Design the cover that closes the back of an oval air cylinder and feeds it with air. The cylinder's bore is two 50.8 mm half circles with centres 26.2 mm apart, and its mouth is flared for the first 1.5 mm. Taking the joint face as datum, the piston must stop 5.5 mm inside the bore, against the cover. A 22 mm boss and its screw head stand 11.4 mm behind the piston's stop face.

Four 1/4-20 threads in the cylinder, on 85.7 by 44.5 mm and 14.5 deep, are there for holding it. The rear face bolts to a robot arm through four 1/4-20 threads on 38.1 by 42.9 mm, and one narrow side takes a G1/8 fitting with a 16 mm sealing face. Pressure reaches 10 bar, a push of 3,360 N. There is room for 115 by 70 mm, and 40 mm behind the joint. We need 500 a year.

An oval spigot does three jobs: it centres the cap, carries the seal and stops the piston. It is 5.5 mm long. Its O-ring groove starts 1.6 mm from the joint, just past the bore's flare, and squeezes a 1.78 mm cord into 1.38 mm.

A 41.3 mm pocket, 22 mm deep from the spigot's end, swallows the boss and screw head. It also meets the port's 3.2 mm passage, so air reaches the piston even when it rests on the spigot.

The port's 16 mm sealing face sets the length: 23.2 mm leaves 3.6 mm on each side of it, and 6.7 mm of floor behind the pocket. The arm's threads pass outside the pocket with 4.9 mm of wall.

It is milled from 6061-T6 bar, with spigot, groove and joint face cut in one set-up. Nothing slides on it, so plain anodising is enough. Each screw carries 840 N at 10 bar.

CAD program (OpenSCAD, mm):

```openscad
// Rear cap.

$fn = 192;

IN = 25.4;
EDGE = 0.3;  // break on outside edges
LEAD = 0.4;  // lead-in at the spigot's end and the pocket's mouth
// threads: [d, drill]
UNC_1_4 = [IN / 4, 5.1];
G_1_8 = [9.728, 8.8];
CLEAR_1_4 = 6.75;
CBORE_1_4 = 11.5;
CBORE_1_4_DEPTH = 6.6;
TAP_ROOM = 3;
O_GROOVE_W = 2.4;
O_GLAND = 1.38;
PORT_FACE_D = 16;
PORT_FACE_DEPTH = 0.3;
PORT_TAP_DEPTH = 9.5;
PORT_ROOM = 1.5;
PASSAGE_D = 3.2;
MOUNT_SPAN = 3.375 * IN;
BORE = 2 * IN;
BORE_FLAT = 26.2;
CAP_W = 100;
CAP_T = 61.9;
CAP_L = 23.2;
CAP_SCREW_GRID = [MOUNT_SPAN, 1.75 * IN];
FACE_GRID = [1.5 * IN, 1.6875 * IN];  // the robot arm's 1/4-20 UNC threads, in the rear face
REAR_TAP_DEPTH = 12;
SPIGOT_D = BORE - 0.2;
SPIGOT_L = 5.5;
SPIGOT_LAND = 1.5;
CAP_GROOVE_D = BORE - 2 * O_GLAND;
POCKET_D = 1.625 * IN;  // clears the piston screw and leads the port's air to the piston
POCKET_DEPTH = 22;
eps = 0.01;

module facing_front(y) {
    translate([0, y, 0]) rotate([90, 0, 0]) children();
}

module facing_rear(y) {
    translate([0, y, 0]) rotate([-90, 0, 0]) children();
}

module grid(size) {
    for (x = [-1, 1], y = [-1, 1])
        translate([x * size[0] / 2, y * size[1] / 2, 0]) children();
}

// A hole down from z = 0.
module hole(d, depth) {
    translate([0, 0, -depth]) cylinder(d = d, h = depth + eps);
}

// A blind thread and its tap drill.
module tapped_hole(thread, depth, room = TAP_ROOM) {
    hole(thread[0], depth);
    hole(thread[1], depth + room);
}

// A fitting hole with its lead-in.
module pin_hole(d, depth) {
    hole(d, depth);
    translate([0, 0, -LEAD])
        cylinder(d1 = d, d2 = d + 2 * (LEAD + eps), h = LEAD + eps);
}

// A port with its spot face and its passage.
module air_port(depth) {
    tapped_hole(G_1_8, PORT_TAP_DEPTH, PORT_ROOM);
    hole(PORT_FACE_D, PORT_FACE_DEPTH);
    hole(PASSAGE_D, depth);
}

// The bore's outline, or one parallel to it, with an optional chamfer at its end.
module oval(height, length, lead = 0) {
    hull()
        for (x = [-1, 1])
            translate([x * BORE_FLAT / 2, 0, 0]) {
                cylinder(d = height, h = length - lead);
                if (lead > 0)
                    cylinder(d = height - 2 * lead, h = length);
            }
}

// A block with all its edges chamfered.
module block(size, edge) {
    hull() {
        cube(size - [0, 2 * edge, 2 * edge], center = true);
        cube(size - [2 * edge, 0, 2 * edge], center = true);
        cube(size - [2 * edge, 2 * edge, 0], center = true);
    }
}

difference() {
    union() {
        translate([0, CAP_L / 2, 0]) block([CAP_W, CAP_L, CAP_T], EDGE);
        facing_front(eps) {
            oval(SPIGOT_D, SPIGOT_L - SPIGOT_LAND - O_GROOVE_W + eps);
            oval(CAP_GROOVE_D, SPIGOT_L + eps);
        }
        facing_front(SPIGOT_LAND - SPIGOT_L) oval(SPIGOT_D, SPIGOT_LAND, LEAD);
    }
    facing_front(-SPIGOT_L) pin_hole(POCKET_D, POCKET_DEPTH);
    facing_rear(CAP_L) {
        grid(CAP_SCREW_GRID) {
            hole(CLEAR_1_4, CAP_L + eps);
            hole(CBORE_1_4, CBORE_1_4_DEPTH);
        }
        grid(FACE_GRID) tapped_hole(UNC_1_4, REAR_TAP_DEPTH);
    }
    translate([CAP_W / 2, CAP_L / 2, 0]) rotate([0, 90, 0])  // air to the piston's rear
        air_port(CAP_W / 2);
}
```
